This is the foot of a floor-standing robot arm. It carries everything above it and lets the cables in. Sizes are in mm from the turning axis at floor level.
- Floor plate: eight M20 at (±270, ±217) and (±217, ±270); 12 mm pins at (-243, 243) and (243, -243). A socket wrench must reach every bolt.
- Above: the fixed half of a reducer, spigot Ø336, face 232 up, fifteen M16 on Ø280, grease drain at (-153, 0). Its turning half sweeps Ø450 from 246 up.
- In the middle: a pressed-in cable tube, Ø100.
- Behind: a connector panel 398 x 202, centre 112 up, face 466 back, ten M6 round its edge. Cables run from it to the tube, through a clamp on the passage's floor, 280 back, with two M6 screws 112 apart that are turned from above.
- An end stop: a lever on an M16 shoulder screw, 432 back, seat 251 up, and a crushable cup Ø40 x 82 on each side of it, folding at up to 160 kN. A nose on the turret, which turns above, strikes the lever; it sweeps Ø640 from 254 up.
- About 12 kN m of tipping moment at rest.
- Moved by forklift. 3,000 a year.

The base stands still, so weight costs nothing here and stiffness counts. Cast iron in sand is the cheap answer at 3,000 a year, and it forms the cable passage in the same pour. The floor face is milled first and the reducer seat from it, so that the axis stands square.

A drum carries the load down from the seat. Its top is 35 mm thick, which gives the M16 screws about two diameters of thread. Blocks to the front and sides and the cable tunnel behind make a cross in plan, and the eight bolts lie open in its corners on a 38 mm foot. The blocks are cored from below to 18 mm walls, to avoid heavy lumps that freeze late.

The tunnel is 336 x 160 mm inside, and its mouth is the panel's face. A bridge across its walls carries the stop's pivot and a 50 mm thick cheek behind each cup, so the blow goes into the tunnel's walls. Four M12 threads in each side take fork pockets.

CAD program (build123d, mm):

```python
"""Base."""

import math
from collections import namedtuple
from functools import cache
from build123d import *

Holes = namedtuple("Holes", "name way level places d depth thread sink ream wide broken", defaults=(0, 0, False, 0, False))  # wide: of a sink that isn't the screw head's
Mouths = namedtuple("Mouths", "name way level places d")  # the broken edges of round openings
Seat = namedtuple("Seat", "name way level at r cored height")  # a bore with a floor and a lead-in chamfer
Land = namedtuple("Land", "name way level at r cored height")  # a faced ring
Pad = namedtuple("Pad", "name way level low high height")  # a faced rectangle
Reducer = namedtuple("Reducer", "rim flange pilot back nose end hub start out bore mouth case_seal hub_seal")


def polar(r, angle, at=(0, 0)):
    return at[0] + r * math.cos(math.radians(angle)), at[1] + r * math.sin(math.radians(angle))


def ring(r, count, first=0, at=(0, 0), omit=()):
    return [polar(r, first + 360 * k / count, at) for k in range(count) if k not in omit]


def rect(u0, v0, u1, v1, r=0):
    return [(u0, v0, r), (u1, v0, r), (u1, v1, r), (u0, v1, r)]


def grid(us, vs):
    return [(u, v) for u in us for v in vs]


PITCH = {4: 0.7, 5: 0.8, 6: 1, 8: 1.25, 10: 1.5, 12: 1.75, 16: 2, 27: 2}  # M27 is the fine thread
CLEAR = {4: 4.5, 5: 5.5, 6: 6.6, 8: 9, 10: 11, 12: 13.5, 16: 17.5, 20: 24}
COUNTERBORE = {6.6: 11, 9: 15, 11: 18, 13.5: 20, 17.5: 26, 24: 40}


def tapped(name, way, level, places, d, thread):
    """Tapped holes, drilled three pitches deeper than the thread."""
    return Holes(name, way, level, places, d, thread + 3 * PITCH[d], thread)


def cleared(name, way, level, places, d, depth, sink=0):
    return Holes(name, way, level, places, CLEAR[d], depth, sink=sink)


def broken(holes):
    """Holes that stay open to the hand: their mouths are countersunk."""
    return holes._replace(broken=True)


def gauge_hole(way, level, at):
    """One of a pair across a joint: a two-pin gauge drops into both at the axis's zero, for mastering"""
    return Holes("gauge hole", way, level, [at], 6, 6, ream=True)


CENTRE = (0, 0)
STOCK = 3  # on the machined faces of castings
LEAD = 0.8  # lead-in of bored seats
BREAK, RIM_BREAK = 0.4, 0.8  # chamfers where a hand meets a cut edge: on holes and sheet, and round the machined faces of castings
PAD_CORNER = 25
J1_REDUCER = Reducer(225, 36, 186, 52, 225, 36, 168, -52, 50, 67, 67, 193.5, 161.5)


def faced(r, level, way=1, stock=STOCK):
    """The rim of a round face, cast with a chamfer that is deeper than its stock; way: the side that it looks to."""
    return [(r, level - way * RIM_BREAK), (r - stock - RIM_BREAK, level + way * stock)][::way]


J1_HUB_SCREWS = ring(140, 15)
J1_DRAIN = (-153, 0)


def around(at, places):
    return [(at[0] + u, at[1] + v) for u, v in places]


BASE_SPAN = 112
BASE_FEET = (-BASE_SPAN / 2, BASE_SPAN / 2)
FOOT, FOOT_THICK = 305, 38
BLOCK_TOP, BASE_TOP, BASE_CEILING = 165, 239, 200
J1_FACE = 282  # the turret's underside
J1_FLOOR = J1_FACE - J1_REDUCER.out
PANEL_FACE, PANEL_MIDDLE, TUNNEL_FLOOR, TUNNEL_TOP = 466, 112, 28, 205
BASE_DRUM = [(0, 20), (291, 20), (285, 178, 14), (232, 190, 16), *faced(228, BASE_TOP), (0, BASE_TOP + STOCK)]
BASE_ROOM = [(0, -10), (268, -10), (263, 158, 16), (205, 168, 12), (200, BASE_CEILING - STOCK, 12), (0, BASE_CEILING - STOCK)]
FRONT_BLOCK, BLOCK_WALL = 148, 18  # half its width; the blocks are cored out from below
ANCHOR_SINK = 3
ANCHORS = grid((-270, 270), (-217, 217)) + grid((-217, 217), (-270, 270))
BASE_LUGS = grid((-268, 268), (-148, 148))
BASE_CLAMP, BASE_DOWELS = 280, [(-243, 243), (243, -243)]  # the floor plate's pins set the robot back in its place
J1_OUTLET = ("-X", -232, (0, 212))
PAWL_PIVOT, PAWL_SEAT, PAWL_THICK, PAWL_HALF, PAWL_SWING = (0, 432), 251, 24.5, 20, 20
PAWL_PIN = (20, 25)
PAWL_PIN_SUNK = 35
CUP = 40
CUP_LENGTH = 82
CUP_TOUCH, CUP_LEAN = 92, 12  # where its rim meets the pawl; it stands square to the pawl half-way through its stroke
PAWL_CHEEK, CHEEK_WIDTH, BRIDGE_TOP = 50, 64, 238
CHEEK_HOLE = cleared("crush cup screw", "+Z", 0, [CENTRE], 8, PAWL_CHEEK + 1)  # the screw backs out of it as the cup folds
BRIDGE = rect(-200, 340, 200, 450, 12)  # carries the cheeks and the pivot on the tunnel's walls
PANEL_SCREWS = grid((-187, -62, 62, 187), (-91, 91)) + grid((-187, 187), (0,))
TUBE = 100
BASE_CUTS = [
    Pad("floor face", "-Z", 0, (-FOOT - 20, -FOOT - 20), (FOOT + 20, FOOT + 20), STOCK),
    Pad("panel face", "+Y", PANEL_FACE, (-220, -8), (220, 232), STOCK),
    Land("top of the neck", "+Z", BASE_TOP, CENTRE, 234, 160, STOCK),
    Seat("J1 carrier seat", "+Z", J1_FLOOR, CENTRE, J1_REDUCER.hub, 40, BASE_TOP - J1_FLOOR),
    Seat("cable tube bore", "+Z", BASE_CEILING - 5, CENTRE, TUBE / 2, TUBE / 2 - STOCK, J1_FLOOR - BASE_CEILING + 5),
    broken(tapped("accessory holes", "+Z", BLOCK_TOP, BASE_LUGS, 8, 22)),
    broken(cleared("anchor holes", "+Z", FOOT_THICK, ANCHORS, 20, FOOT_THICK + 1, ANCHOR_SINK)),
    Mouths("anchor bores", "+Z", FOOT_THICK - ANCHOR_SINK, ANCHORS, CLEAR[20]),
    Holes("locating holes", "-Z", 0, BASE_DOWELS, 12, 20, ream=True),
    tapped("J1 carrier screws", "+Z", J1_FLOOR, J1_HUB_SCREWS, 16, 40),
    Holes("grease drain", "+Z", J1_FLOOR, [J1_DRAIN], 6.8, J1_FLOOR - J1_OUTLET[2][1] + 3),
    tapped("grease outlet", *J1_OUTLET[:2], J1_OUTLET[2:], 8, 12)._replace(depth=J1_DRAIN[0] - J1_OUTLET[1]),
    Land("pawl seat", "+Z", PAWL_SEAT, PAWL_PIVOT, 30, 0, STOCK),
    tapped("pawl screw", "+Z", PAWL_SEAT, [PAWL_PIVOT], 16, PAWL_PIN_SUNK + 26)._replace(sink=PAWL_PIN_SUNK, wide=PAWL_PIN[0]),
    tapped("driver holes", "+Z", TUNNEL_TOP, grid(BASE_FEET, (BASE_CLAMP,)), 16, 24),
    gauge_hole("-X", J1_OUTLET[1], (0, BASE_TOP - 9)),
    *[broken(tapped("fork pocket holes", way, level, grid((-160, 160), (85, 138)), 12, 30)) for way, level in (("+X", FOOT - 3), ("-X", 3 - FOOT))],
    tapped("panel screws", "+Y", PANEL_FACE, around((0, PANEL_MIDDLE), PANEL_SCREWS), 6, 14),
    tapped("clamp screws", "-Z", 0, grid(BASE_FEET, (BASE_CLAMP,)), 6, TUNNEL_FLOOR + 3),
]
CUT = Mode.SUBTRACT


def spot(axis, level, at=CENTRE):
    u, v = at[:2]
    return Vector({"X": (level, u, v), "Y": (u, level, v), "Z": (u, v, level)}[axis[-1]])


def toward(way):
    return spot(way, -1 if way[0] == "-" else 1)


def seat(way, level, at=CENTRE):
    """The place of what stands on a face, with its z out of the face."""
    return Plane(spot(way, level, at), x_dir=spot(way, 0, (1, 0)), z_dir=toward(way)).location


def corners(points):
    """Each corner of an outline as one point, or as the start, middle and end of its arc."""
    flat, out = [Vector(*p[:2]) for p in points], []
    for a, b, c, p in zip(flat[-1:] + flat, flat, flat[1:] + flat[:1], points):
        if len(p) < 3 or not p[2]:
            out.append([b])
            continue
        u, v = (a - b).normalized(), (c - b).normalized()
        half = math.radians(u.get_angle(v)) / 2
        out.append([b + u * (p[2] / math.tan(half)), b + (u + v).normalized() * (p[2] / math.sin(half) - p[2]), b + v * (p[2] / math.tan(half))])
    return [[(q.X, q.Y) for q in corner] for corner in out]


def sketch(axis, level, points):
    turns = [[spot(axis, level, q) for q in corner] for corner in corners(points)]
    edges = []
    for here, after in zip(turns, turns[1:] + turns[:1]):
        if len(here) == 3:
            edges.append(Edge.make_three_point_arc(*here))
        if (after[0] - here[-1]).length > 1e-6:
            edges.append(Edge.make_line(here[-1], after[0]))
    return Face(Wire(edges))


def prism(axis, start, end, points, edge=0):
    solid = Solid.extrude(sketch(axis, start, points), spot(axis, end - start))
    return solid.fillet(edge, [e for e in solid.edges() if abs((e @ 0 - e @ 1).dot(toward(axis))) < 1e-6]) if edge else solid


def slab(axis, start, end, points, edge=0, mode=Mode.ADD):
    """Extrudes an outline; edge rounds both its rims."""
    add(prism(axis, start, end, points, edge), mode=mode)


def spun(profile):
    return Solid.revolve(sketch("Y", 0, profile), 360, Axis.Z)


def barrel(axis, profile, at=CENTRE, mode=Mode.ADD):
    """Revolves an outline of (radius, level) about an axis."""
    add(spun(profile).moved(seat(axis, 0, at)), mode=mode)


def boss(axis, start, end, r, at=CENTRE, bore=0, mode=Mode.ADD):
    barrel(axis, rect(bore, start, r, end), at, mode)


def faced_slab(way, start, level, points, edge=0):
    """A pad with stock and a cast chamfer on its face; edge rounds its other rim."""
    solid = prism(way, start, level + (STOCK if way[0] == "+" else -STOCK), points)
    along = Axis((0, 0, 0), toward(way))
    solid = solid.chamfer(STOCK + RIM_BREAK, None, solid.faces().sort_by(along)[-1].edges())
    add(solid.fillet(edge, solid.faces().sort_by(along)[0].edges()) if edge else solid)


def core_drill(d):
    return round(d - PITCH[d] + 0.01, 1)


def countersink(d):
    return [(d / 2 + BREAK + 0.5, 0.5), (d / 2, -BREAK)]


def drilled(c):
    runs = [(c.wide or COUNTERBORE[c.d], c.sink)] if c.sink else []
    runs += [(c.d, c.thread), (core_drill(c.d), c.depth)] if c.thread else [(c.d, c.depth)]
    wall = [p for (d, z), (_, above) in zip(runs, [(0, -0.5), *runs]) for p in ((d / 2, -above), (d / 2, -z))]
    mouth = countersink(runs[0][0]) if c.broken else wall[:1]
    return spun([(0, 0.5), *mouth, *wall[1:], (0, -c.depth - 0.18 * runs[-1][0])])


def machine(cuts):
    """Cuts faces and seats one by one, then all holes."""
    drills = []
    for c in cuts:
        if isinstance(c, Holes):
            drills += [drilled(c).moved(seat(c.way, c.level, at)) for at in c.places]
        elif isinstance(c, Mouths):
            add([spun([(0, 0.5), *countersink(c.d), (0, -BREAK)]).moved(seat(c.way, c.level, at)) for at in c.places], mode=CUT)
        elif isinstance(c, Pad):
            extrude(sketch(c.way, c.level, rect(*c.low, *c.high, PAD_CORNER)), c.height + 0.5, toward(c.way), mode=CUT)
        else:
            mouth = [(c.r, c.height - LEAD), (c.r + LEAD + 0.5, c.height + 0.5)] if isinstance(c, Seat) else [(c.r, c.height + 0.5)]
            inner = 0 if isinstance(c, Seat) else c.cored
            add(spun([(inner, 0), (c.r, 0), *mouth, (inner, c.height + 0.5)]).moved(seat(c.way, c.level, c.at)), mode=CUT)
    if drills:
        add(drills, mode=CUT)


def tap_at(places, hole):
    """Holes that lie along no axis."""
    add([drilled(hole).moved(at) for at in places], mode=CUT)


def pawl_place(side=0):
    return Pos(*PAWL_PIVOT, PAWL_SEAT) * Rot(0, 0, side * PAWL_SWING)


def cup_seats():
    return [pawl_place(s) * Pos(s * PAWL_HALF, -CUP_TOUCH, PAWL_THICK / 2) * Rot(0, 0, s * CUP_LEAN) * seat(way, s * CUP_LENGTH, (-CUP / 2, 0)) for way, s in (("-X", 1), ("+X", -1))]


def cheek_backs():
    return [at * seat("-Z", -PAWL_CHEEK) for at in cup_seats()]


@cache
def cast_base():
    with BuildPart() as part:
        barrel("Z", BASE_DRUM)
        slab("Z", 10, BLOCK_TOP, rect(3 - FOOT, -185, FOOT - 3, 185, 14), 7)
        slab("Z", 10, BLOCK_TOP - 3, rect(-FRONT_BLOCK, 3 - FOOT, FRONT_BLOCK, 0, 36), 7)
        slab("Y", 120, 430, rect(-185, 10, 185, TUNNEL_TOP, 16))  # cable tunnel
        faced_slab("+Y", 412, PANEL_FACE, rect(-204, 8, 204, 216, 14), 4)
        faced_slab("-Z", FOOT_THICK, 0, rect(-FOOT, -FOOT, FOOT, FOOT, 42), 2.5)
        slab("X", J1_OUTLET[1], -215, rect(-13, 196, 13, BASE_TOP - 1, 5))
        barrel("Z", [(0, 195), (29, 195), *faced(26, PAWL_SEAT), (0, PAWL_SEAT + STOCK)], PAWL_PIVOT)
        slab("Z", 186, BRIDGE_TOP, BRIDGE, 6)
        for at, up in zip(cup_seats(), (-1, 1)):  # the crush cups' cheeks
            add(prism("X", -CHEEK_WIDTH / 2, CHEEK_WIDTH / 2, [(-36 * up, 0), (-36 * up, -PAWL_CHEEK - 12), (-10 * up, -PAWL_CHEEK, 3), (25 * up, -PAWL_CHEEK, 8), (25 * up, 0, 3)]).moved(at))
        barrel("Z", BASE_ROOM, mode=CUT)
        slab("Z", -30, BLOCK_TOP - BLOCK_WALL, rect(21 - FOOT, -167, FOOT - 21, 167, 10), 8, CUT)
        slab("Z", -30, BLOCK_TOP - 3 - BLOCK_WALL, rect(BLOCK_WALL - FRONT_BLOCK, 21 - FOOT, FRONT_BLOCK - BLOCK_WALL, 0, 36 - BLOCK_WALL), 8, CUT)
        slab("Y", 130, 480, rect(-168, TUNNEL_FLOOR, 168, 188, 14), mode=CUT)
        slab("Y", -320, -250, rect(-24, -20, 24, 86, 8), mode=CUT)  # window in the front wall, open down to the floor
        boss("Z", J1_FLOOR + STOCK, 260, J1_REDUCER.hub - STOCK, mode=CUT)
        boss("Z", 180, 260, TUBE / 2 - STOCK, mode=CUT)
    return part.part


with BuildPart() as part:
    add(cast_base())
    machine(BASE_CUTS)
    tap_at(cheek_backs(), CHEEK_HOLE)

result = part.part
```
